Two horizontal arms, one above the other, pass forward through a window in a 100 × 100 mm column. Design the piece on the column's rear face that they butt against. One per stand, 100 a year.

The origin is the window's centre. The window is 63 mm wide and 123.5 mm tall. The column has upright T-slots at x = ±25 for M6 nuts, and holes for 4 mm pins at x = 0, y = ±82. The arms are 60 mm square, with axes at y = ±30.25. Each has M6 threads 15 mm either side of its axis both ways, and room for a 4 mm pin in two opposite corners, lower left and upper right seen from behind, 26.1 mm from the axis both ways.

Three leads leave each arm through its middle, in a bushing 25 mm in diameter. A cable tie needs an anchorage at the bottom edge.

Users take the arms off by hand. Each upper arm screw can pull 650 N, and the lower arm's root can push up with 2.1 kN. Height must repeat from stand to stand.

Height and roll must not depend on how tight a hand screw is, so dowels set them: two into the column and two into each arm, all 4 mm. The 2.1 kN at the lower arm's root puts about 84 MPa of shear in its pair. Their seats are reamed 8 mm deep in a 10 mm plate, so each dowel is pressed down onto a floor.

The plate is milled from 6061-T6 flat bar. That gives accurate holes at a hundred a year without tooling.

At 190 mm tall it reaches past the window, and its four M6 screws sit at y = ±82 on solid column. Their heads are sunk 6.5 mm.

The arm screws pull 16.5 mm inside the window's edge: 650 N × 16.5 mm = 10.7 N m. Across the 25 mm cable bore, 35 mm of a 60 mm strip remains, which gives about 18 MPa.

Two 3.1 mm holes near the bottom edge take a wire loop for the tie.

The part in CadQuery (millimetres):

```python
"""Top rear plate."""

import cadquery as cq

RAIL = 30
ARM = 60
COLUMN = 100
COLUMN_PITCH = 50
CORNER_VOID_30 = (3.3, 3.9)
CLEAR = {2.5: 2.9, 3: 3.4, 4: 4.5, 5: 5.5, 6: 6.6, 8: 8.2, 12: 13.5, 14: 15.5, 16: 17.5}  # clearance holes
CBORE_D, CBORE_H = 11, 6.5  # ISO 4762 M6 heads
DOWEL_PRESS = 0.03
EDGE = 0.5  # chamfers and lead-ins
ARM_GAP = 0.5  # between the roots of the two arms, for profiles up to 0.3 over size; the upper arm settles on the lower one's outer end
ARM_PITCH = ARM + ARM_GAP
ARM_PLATE_T = 10
TOP_PLATE_H = 190
PLATE_SCREW_INSET = 13
PLATE_DOWEL = (4, 14)
PLATE_DOWEL_SEAT = 8
BUSHING_D = 25
WIRE_HOLE = 3.1
TIE_LOOP_SPAN = 32
TIE_LOOP_INSET = 6


def grid(dx, dy):
    """The four corners of a dx by dy pattern about the origin."""
    return [(sx * dx / 2, sy * dy / 2) for sx in (-1, 1) for sy in (-1, 1)]


def dowel_seat(d):
    """Diameters of the reamed hole that a dowel is pressed into, and of its lead-in."""
    return d - DOWEL_PRESS, d + 2 * EDGE


def corner_ports(size):
    return grid(*[size - 2 * CORNER_VOID_30[1]] * 2)


def plate_dowels(height):
    """On a rear plate's centre line, level with its screws."""
    return [(0, side * (height / 2 - PLATE_SCREW_INSET)) for side in (-1, 1)]


ARM_DOWELS = corner_ports(ARM)[::3]  # two opposite corners


def plate_screws(height):
    return grid(COLUMN_PITCH, height - 2 * PLATE_SCREW_INSET)


def arm_axes(arms):
    return [(0, ARM_PITCH * (k - (arms - 1) / 2)) for k in range(arms)]


def rear_dowels(height, arms):
    """Two for the column, and two for each arm."""
    return plate_dowels(height) + [(x, y + v) for _, v in arm_axes(arms) for x, y in ARM_DOWELS]


def tie_loop_holes(height):
    return [(side * TIE_LOOP_SPAN / 2, TIE_LOOP_INSET - height / 2) for side in (-1, 1)]


def arm_plate(height):
    return (
        cq.Workplane("XY")
        .box(COLUMN, height, ARM_PLATE_T, centered=(True, True, False))
        .faces(">Z")
        .edges()
        .chamfer(EDGE)
        .faces(">Z")
        .workplane(origin=(0, 0, 0))
        .pushPoints(plate_screws(height))
        .cboreHole(CLEAR[6], CBORE_D, CBORE_H)
    )


height = TOP_PLATE_H
arms = 2

plate = (
    arm_plate(height)
    .faces(">Z")
    .workplane(origin=(0, 0, 0))
    .pushPoints(arm_axes(arms))
    .cskHole(BUSHING_D, BUSHING_D + 2 * EDGE, 90)
    .pushPoints([(x, y + v) for _, v in arm_axes(arms) for x, y in grid(RAIL, RAIL)])
    .hole(CLEAR[6])
    .pushPoints(tie_loop_holes(height))
    .hole(WIRE_HOLE)
)

# dowel seats, from below, where the workplane's y axis points down the plate
plate = (
    plate.faces("<Z")
    .workplane(origin=(0, 0, 0))
    .pushPoints([(x, -y) for x, y in rear_dowels(height, arms)])
    .cskHole(*dowel_seat(PLATE_DOWEL[0]), 90, depth=PLATE_DOWEL_SEAT)
)

result = plate
```
